This union nut draws a tritium valve's end piece against the customer's pipe fitting, with a metal gasket between. Datum: the crest of the end piece's sealing bead, forward positive.

- End piece: 15.2 mm shank, with a 20.1 mm collar whose back face lies at -4.8.
- Pipe fitting: male 7/8-14 UNF. The standard puts the nut's mouth at +14.2 when drawn up.
- With the nut fully forward, everything behind -8.6 must be bare, because a joint is made there with the nut already in place.
- A mounting face lies 19 mm below the axis, and the nut must turn freely over it.

It is tightened by spanner an eighth of a turn past finger tight, and undone many times over its life. A helium sniffer must be able to reach a leak at the gasket. Yearly need: 600.

A spanner-tightened nut in these numbers comes from hexagon bar: 316 stainless, 27 mm across flats, sawn, turned, threaded and drilled. The corners reach 15.6 mm from the axis, clear of the face at 19 mm. The thread is silvered, since stainless on stainless tends to seize.

Length follows from the datum: 14.2 mm to the mouth, 4.8 mm back to the collar, and a 3.4 mm back wall, in all 22.4 mm. The back ends at -8.2, so the joint stays bare. The 15.5 mm back bore runs on the 15.2 mm shank, and its shoulder pulls on the collar.

A 3 mm relief behind the thread lets the tool run out. Two 1.5 mm holes, through opposite flats, open into that relief beside the collar. Gas that passes the gasket comes out there. Both ends are chamfered to take off the hexagon's corners.

The part in OpenSCAD (millimetres):

```openscad
// Line nut. The z axis points forward from the nut's back face, which lies at -8.2
// from the bead's crest when the nut is fully forward.

$fn = 96;

eps = 0.01;

EDGE = 0.3;  // broken edges
COLLAR_END = 4.8;
NUT_AF = 27;
NUT_L = 22.4;
NUT_BACK_BORE = 15.5;
NUT_REACH = 14.2;
NUT_THREAD = 22.23;
NUT_RELIEF = 3;
NUT_BACK_D = 25.6;
NUT_MOUTH_D = 26.4;
NUT_CONE = 35;
LEAK_D = 1.5;
LEAK_AT = 4.2;
NUT_WALL = NUT_L - NUT_REACH - COLLAR_END;
NUT_GROOVE_D = NUT_THREAD + 0.3;

// A hexagon with its corners chamfered at both ends.
module hexagon_blank(af, length, foot_d, top_d, angle) {
    corners = af / cos(30) + 0.2;
    run = 0.5 * tan(90 - angle);
    intersection() {
        linear_extrude(length)
            circle(d = af / cos(30), $fn = 6);
        rotate_extrude()
            polygon([
                [0, 0],
                [foot_d / 2, 0],
                [corners / 2, (corners - foot_d) * run],
                [corners / 2, length - (corners - top_d) * run],
                [top_d / 2, length],
                [0, length]
            ]);
    }
}

// The stepped bore, with a chamfer at each mouth.
module nut_bore() {
    back_r = NUT_BACK_BORE / 2;
    thread_r = NUT_THREAD / 2;
    rotate_extrude()
        polygon([
            [0, -eps],
            [back_r + EDGE, -eps],
            [back_r + EDGE, 0],
            [back_r, EDGE],
            [back_r, NUT_WALL],
            [thread_r, NUT_WALL],
            [thread_r, NUT_L - EDGE],
            [thread_r + EDGE, NUT_L],
            [thread_r + EDGE, NUT_L + eps],
            [0, NUT_L + eps]
        ]);
}

difference() {
    hexagon_blank(NUT_AF, NUT_L, NUT_BACK_D, NUT_MOUTH_D, NUT_CONE);
    nut_bore();
    // thread relief
    translate([0, 0, NUT_WALL])
        cylinder(d = NUT_GROOVE_D, h = NUT_RELIEF);
    // leak-test holes
    translate([0, 0, LEAK_AT])
        rotate([90, 0, 0])
            cylinder(d = LEAK_D, h = 2 * NUT_AF, center = true);
}
```
